Two sample trays stand side by side on each shelf of a vehicle's rack. Design the shelf; 240 are needed a year.

Datum: the middle of its upper face. x runs across the rack, y along the trays.

- The rack's sides stand 446 mm apart. Each has clearance holes for M4 at y = ±100, 17 mm below the datum, and is screwed from outside.
- Depth available: 280 mm.
- Tray guides are held by M4 screws from below at x = ±50 and ±170, y = ±95.
- Tray stops, likewise, at x = ±18, ±169 and ±205, y = ±135.
- Two sensors, each on two M3 screws from above, at x = ±98 and ±122, y = 100.
- A cable grommet for a 20 mm hole in a 3 mm panel, at (0, 100).
- Fittings and trays weigh 6.5 kg. The middle should sag less than 1.5 mm.
- Spilt samples are wiped up with disinfectant.

Spills and disinfectant decide the material: stainless steel 304, passivated, has no coating to chip where guides and screws bear. The shelf is laser-cut, with all the guide and stop holes in the same cut, and then folded.

It is a plain 446 × 280 mm sheet, 3 mm thick, with a flange 26 mm deep turned down at each end. The flanges hold M4 clinch nuts, of the hardened kind that stainless sheet needs, 17 mm below the top, so the shelf is screwed from outside with nothing to hold inside. They are 230 mm long and stop short of the corners.

Load and own weight come to about 94 N. Even with hinged ends, the sheet sags 5WL³ / 384EI = 0.9 mm, so no rib is needed under it, where it would take height from the nest below. The sensors' M3 threads are tapped straight into the 3 mm sheet, because they carry almost nothing.

CAD program (CadQuery, mm):

```python
"""Shelf."""

import cadquery as cq

RACK_W = 452
RACK_D = 280
RACK_T = 3
NEST_X = 110
NEST_W = 156
STOP_T = 10
END_STOP_W = 66
SENSOR_HOLES = 24
SENSOR_Y = 100
CLEARANCE = {3: 3.4, 4: 4.5, 5: 5.5, 6: 6.6, 8: 9}
CLINCH_HOLE = 5.4  # for a self-clinching nut M4

SHELF_SCREWS = [(y, -17) for y in (-100, 100)]
GUIDE_SCREWS = [
    (nest * NEST_X + side * (NEST_W / 2 - 18), y)
    for nest in (-1, 1)
    for side in (-1, 1)
    for y in (-95, 95)
]
END_STOP_X = (RACK_W - 2 * RACK_T - END_STOP_W - 6) / 2
STOP_SCREWS = [
    (x + dx, side * (RACK_D - STOP_T) / 2)
    for x in (-END_STOP_X, 0, END_STOP_X)
    for dx in (-18, 18)
    for side in (-1, 1)
]
SENSOR_SCREWS = [
    (nest * NEST_X + dx, SENSOR_Y)
    for nest in (-1, 1)
    for dx in (-SENSOR_HOLES / 2, SENSOR_HOLES / 2)
]
SHELF_WAY, SHELF_WAY_D = (0, SENSOR_Y), 20


def make_shelf():
    half = RACK_W / 2 - RACK_T
    length, reach, t = RACK_D - 50, 26, RACK_T

    shelf = cq.Workplane("XY").box(2 * half, RACK_D, t, centered=(True, True, False)).translate((0, 0, -t))

    # the edges make room for the flanges, with a relief at each end
    reliefs = (
        cq.Workplane("XY")
        .pushPoints([(-half + 1.5 * t, 0), (half - 1.5 * t, 0)])
        .rect(3 * t, length + 2 * t)
        .extrude(2 * t, both=True)
    )
    shelf = shelf.cut(reliefs)

    # a flange, bent down with an inside radius of one thickness
    flange = (
        cq.Workplane("XZ")
        .moveTo(-half, -reach)
        .lineTo(-half, -2 * t)
        .tangentArcPoint((2 * t, 2 * t))
        .lineTo(-half + 3 * t, 0)
        .lineTo(-half + 3 * t, -t)
        .lineTo(-half + 2 * t, -t)
        .tangentArcPoint((-t, -t))
        .lineTo(-half + t, -reach)
        .close()
        .extrude(length / 2, both=True)
    )
    shelf = shelf.union(flange).union(flange.mirror("YZ"))

    clinch_holes = (
        cq.Workplane("YZ")
        .pushPoints(SHELF_SCREWS)
        .circle(CLINCH_HOLE / 2)
        .extrude(half + 1, both=True)
    )
    shelf = shelf.cut(clinch_holes)

    for places, d in (
        (GUIDE_SCREWS + STOP_SCREWS, CLEARANCE[4]),
        (SENSOR_SCREWS, 3),
        ([SHELF_WAY], SHELF_WAY_D),
    ):
        shelf = shelf.faces(">Z").workplane(origin=(0, 0, 0)).pushPoints(places).hole(d)
    return shelf


result = make_shelf()
```
